This part rests on the table and carries a table tennis robot that hangs behind the table's end. Measure from the end edge and the top surface.

- Below it on the table: a 2 mm rubber pad, glued on, to be cut to your outline.
- Behind the edge: a leg block, its top 2 mm above the table, from 8 to 40 mm back. Two 3.5 mm thread-forming screws go into it, 41.5 mm either side of the middle and 12.5 mm back.
- The trough hangs on a 6.35 mm steel pin that runs across, 29 mm back and 12 mm up. Its lugs leave 96 mm between them, and there is room up to 40 mm back.

The table pushes up with as much as 140 N, centred up to 27 mm in from the edge. The load is lasting, the hall is dry, and we build 3,000 a year.

The plate is a short cantilever over the table edge, loaded for hours. Glass-filled nylon is stiff enough, and a moulding gives ribs and pin housing in one piece.

A 3 mm deck, 94.8 mm wide, narrows to a rounded nose on the table. Behind the edge rises a bar 22 mm deep and 18 mm high, which carries the pin. It is cored from below into three cells, so its walls stay near 3 mm. The 6.5 mm pin hole is drilled afterwards in line through those walls, which saves long side cores.

Five ribs run from the bar out over the deck and taper towards the nose. At the table edge they stand 7 to 9 mm above the deck. There 140 N × 27 mm = 3.8 N m meets a section of about 324 mm³, or 12 MPa, low for this material even under lasting load. The rib roots have 0.6 mm radii.

CAD program (CadQuery, mm):

```python
"""Support plate. Lies on the table and carries the robot's weight.

The table's top surface is at z = 230 and its end edge at y = 0; the table lies toward -y.
"""

import cadquery as cq

TABLE_TOP = 230
DRAFT = 1
CORNER_R, ROOT_R = 1.2, 0.6  # inside radii of mouldings: between walls, and at the roots of ribs
CLEAR = {2: 2.3, 2.2: 2.5, 2.5: 2.8, 2.9: 3.2, 3: 3.3, 3.5: 3.9, 4: 4.4, 5: 5.3}
SIDES = (1, -1)
RECESS_HALF = 48
RECESS_BACK = 40
HANG_PIN = (29, 242)  # y and z of the pin on which the trough hangs
HANG_HOLE = 6.5
PAD_THICK = 2
BLOCK_TOP = TABLE_TOP + PAD_THICK
SUPPORT_SCREWS = [(x * 41.5, 12.5) for x in SIDES]
SUPPORT_RIBS = [(-30, -24), (-15, -42), (0, -50), (15, -42), (30, -24)]  # x, and y of the tip
SUPPORT_CROSS_RIB = 5.5


def pad(x0, x1, y0, y1, start, end, corner=0, draft=DRAFT):
    """Extrudes a rectangle from start up to end; it narrows by the draft on its way."""
    sketch = cq.Sketch().rect(x1 - x0, y1 - y0)
    if corner:
        sketch = sketch.vertices().fillet(corner)
    return (
        cq.Workplane("XY", origin=((x0 + x1) / 2, (y0 + y1) / 2, start))
        .placeSketch(sketch)
        .extrude(end - start, taper=draft)
    )


half, deck, top = RECESS_HALF - 0.6, BLOCK_TOP + 3, HANG_PIN[1] + 8

plate = (
    cq.Workplane("XY", origin=(0, 0, BLOCK_TOP))
    .polyline([(half, RECESS_BACK), (-half, RECESS_BACK), (-half, -16), (0, -66), (half, -16)])
    .close()
    .extrude(deck - BLOCK_TOP)
)
plate = plate.edges("|Z").filter(lambda e: abs(e.Center().y + 16) < 0.01).fillet(18)
plate = plate.edges("|Z").filter(lambda e: abs(e.Center().y + 66) < 0.01).fillet(24)

plate = plate.union(pad(-half, half, 18, RECESS_BACK, deck, top))
plate = plate.faces(">Z").edges("|X").fillet(4)

for x, tip in SUPPORT_RIBS:
    slope = (
        cq.Workplane("YZ")
        .polyline([(tip, deck), (tip, deck + 1), (20, top - 3), (20, deck)])
        .close()
        .extrude(half, both=True)
    )
    plate = plate.union(pad(x - 1.3, x + 1.3, tip, 20, deck, top).intersect(slope))
plate = plate.union(
    pad(-half + 1, half - 1, SUPPORT_CROSS_RIB - 1.2, SUPPORT_CROSS_RIB + 1.2, deck, deck + 5)
)

# Roots of the ribs and of the bar, without the plate's own rim
plate = (
    plate.edges("|X or |Y")
    .filter(
        lambda e: abs(e.Center().z - deck) < 0.01
        and abs(e.Center().x) < half - 0.5
        and e.Center().y < RECESS_BACK - 0.5
    )
    .fillet(ROOT_R)
)

# Drafted rooms whose floors meet their walls in a radius
for left, right in ((-half + 3.5, -17), (-14, 14), (17, half - 3.5)):
    room = pad(left, right, 21, RECESS_BACK - 3, BLOCK_TOP, top - 3, CORNER_R + 0.6)
    plate = plate.cut(room.faces(">Z").edges().fillet(CORNER_R))

# The pin lies open at both ends of the bar
for x in SIDES:
    x0, x1 = sorted((x * 24, x * (half - 4.5)))
    plate = plate.cut(pad(x0, x1, HANG_PIN[0] - 4.5, HANG_PIN[0] + 4.5, top - 4, top, 1, 0))

plate = plate.cut(
    cq.Workplane("XY", origin=(0, 0, BLOCK_TOP))
    .pushPoints(SUPPORT_SCREWS)
    .circle(CLEAR[3.5] / 2)
    .extrude(deck - BLOCK_TOP)
)

for x in SIDES:
    plate = plate.cut(
        cq.Workplane("YZ", origin=(x * RECESS_HALF, *HANG_PIN))
        .circle(HANG_HOLE / 2)
        .extrude(-x * (RECESS_HALF - 8))
    )

result = plate
```
